- Insulates a steel shaft from one pole's moving contacts and makes them turn with it. 480 V, 400 A, warm copper, indoors.
- Datum: shaft axis y = z = 0; pole's middle x = 0.
- The shaft is 12 mm square. Three carriers stand end to end on it at 57.15 mm pitch and must cover it. The square carries the torque; epoxy fills the play in the bore.
- Two upright copper blades form a jaw, with inner faces 7 mm apart. They cross over the shaft from z 12.5 up, and a leg reaches down beside it from y 13.
- Four steel spacers, 8 mm across and 7 long, keep the blades apart at y ±22, z 11 and 25. They carry the jaw round.
- The jaw must float 1.2 mm each way along x to centre itself on the fixed contact.
- Live pin ends reach x ±21, no closer than 19 mm to the axis.
- The shaft is earthed: keep the path over the surface long.
- It swings 49°, 6,000 times. Yearly need: 9,000.

The part is both an insulating sleeve and a driver, so I mould it in one piece from BMC, a glass-filled thermoset that stays stiff beside warm copper. It is compression moulded.

The hub is 24 mm across, which passes 0.5 mm under the blades and 1 mm beside their leg. At 57.1 mm it is as long as the pitch allows, so that the shaft is covered from pole to pole. The square bore narrows from both ends to 12.1 mm in the middle, as its two mould slides need draft.

The only way to the bare shaft is the joint at each end. Near each end a shed stands 6 mm above the hub and adds about 9 mm to the surface path. It starts 2 mm beyond the live pins' ends.

A web stands between the blades. It is at most 4 mm thick in the 7 mm gap, so the jaw can float 1.5 mm each way. The spacers slide in four 8.1 mm holes, drilled and reamed after moulding.

The model, in CadQuery:

```python
"""Carrier."""

from math import radians, tan
import cadquery as cq

RIB_DRAFT = 0.6
RUN = 0.05  # play on each side of the shaft and round the spacers
PITCH = 57.15
SQUARE = 12
HUB_R = 12
SHED_X, SHED_R, SHED_T = 25, 18, (4, 3)  # thickness at root and tip
SHED_BLEND, WEB_BLEND = 1.5, 1  # into the hub; the blades float close by the root of the web
CARRIER_L, WEB_T, WEB_SIDE = PITCH - 0.05, 4, [(10, -5), (37, 0), (36, 36)]
WEB_CORNER = 12
JAW_PIN = (22, 11)
JAW_SPACERS = [JAW_PIN, (JAW_PIN[0], 25)]
JAW_SPACER_D = 8


def both_sides(half):
    """An outline from its half on the positive side."""
    return [*half, *((-x, y) for x, y in reversed(half) if x)]


def carrier_blank():
    """Sleeves the shaft through one pole; its web stands between the two blades."""
    lean, top = tan(radians(RIB_DRAFT)), WEB_SIDE[-1][1]
    mouth = SQUARE + 2 * RUN + CARRIER_L * lean

    web = (
        cq.Workplane("YZ")
        .polyline(both_sides(WEB_SIDE))
        .close()
        .extrude(WEB_T, both=True)
        .edges("|X")
        .edges(">Z")
        .fillet(WEB_CORNER)
    )
    section = both_sides([(WEB_T / 2 - HUB_R * lean, -HUB_R), (WEB_T / 2, 0), (WEB_T / 2 - top * lean, top)])
    web = web.intersect(cq.Workplane("XZ").polyline(section).close().extrude(PITCH, both=True))

    # Hub with two sheds that lengthen the creepage path
    root, tip = (thickness / 2 for thickness in SHED_T)
    outline = both_sides(
        [
            (CARRIER_L / 2, 0),
            (CARRIER_L / 2, HUB_R),
            (SHED_X + root, HUB_R),
            (SHED_X + tip, SHED_R),
            (SHED_X - tip, SHED_R),
            (SHED_X - root, HUB_R),
        ]
    )
    shed_roots = cq.selectors.BoxSelector(
        (-SHED_X - root - 0.5, HUB_R - 1, -1), (SHED_X + root + 0.5, HUB_R + 1, 1)
    )
    hub_profile = (
        cq.Sketch()
        .polygon([*outline, outline[0]])
        .vertices(">Y")
        .fillet(1)
        .reset()
        .vertices(shed_roots)
        .fillet(SHED_BLEND)
        .reset()
    )
    hub = cq.Workplane("XY").placeSketch(hub_profile).revolve(360, (0, 0, 0), (1, 0, 0))

    # The curved edges where the web meets the hub
    web_root = cq.selectors.BoxSelector(
        (-WEB_T, -HUB_R - 1, -HUB_R - 1), (WEB_T, HUB_R + 1, HUB_R + 1), boundingbox=True
    )
    body = web.union(hub).edges(web_root).edges("not %LINE").fillet(WEB_BLEND)

    socket = (
        cq.Workplane("YZ", origin=(-CARRIER_L / 2, 0, 0))
        .rect(mouth, mouth)
        .extrude(CARRIER_L / 2, taper=RIB_DRAFT)
    )
    return body.cut(socket).cut(socket.mirror("YZ"))


spacer_holes = (
    cq.Workplane("YZ")
    .pushPoints(both_sides(JAW_SPACERS))
    .circle((JAW_SPACER_D + 2 * RUN) / 2)
    .extrude(WEB_T, both=True)
)

result = carrier_blank().cut(spacer_holes)
```
